We need 300 covers a year for a service window in the side skirt of a greenhouse trolley. Behind it are the main fuses and an oil coupling, which a fitter reaches only now and then, with the lift down. The window is 154 mm long and 88 mm high with 8 mm corner radii, in a flat vertical 3 mm steel skirt. On the window's horizontal centreline the skirt has an M4 thread 87 mm to each side of the middle. The cover carries no load beyond a brush from crop or a boot. It must keep out leaves, twine and splashes, but needn't be watertight. It sits on the trolley's widest face, so it should stand out as little as possible.

A hinge or catch would stand out from the widest face and snag twine, and the window is opened too rarely to need one. A flat plate with two M4 screws is enough. It is laser-cut from 2 mm aluminium 5052 and powder coated, so a scratch in humid air doesn't turn to rust.

The plate is 194 × 104 mm. It overlaps the window by 8 mm above and below, which covers the gap against splashes. At the ends it overlaps by 20 mm, because the threads are 10 mm outside the window and the 4.5 mm holes need another 10 mm to the plate's edge. The corners have 8 mm radii, so there is no point to catch a sleeve or a stem.

The part in CadQuery (millimetres):

```python
"""Fuse hatch. Comes off with the lift down, for the fuses and the oil port"""

import cadquery as cq

THIN = 2
FUSE_Y = -210
FUSE_WINDOW = (104, 88)
SKIRT_WINDOW, SKIRT_WINDOW_Y = (154, FUSE_WINDOW[1]), FUSE_Y - 25
HATCH_SCREW_Y = [SKIRT_WINDOW_Y + s * (SKIRT_WINDOW[0] / 2 + 10) for s in (-1, 1)]

result = (
    cq.Workplane("YZ")
    .rect(SKIRT_WINDOW[0] + 40, SKIRT_WINDOW[1] + 16)
    .extrude(THIN)
    .edges("|X")
    .fillet(8)
    .pushPoints([(y - SKIRT_WINDOW_Y, 0) for y in HATCH_SCREW_Y])
    .circle(4.5 / 2)
    .cutThruAll()
)
```
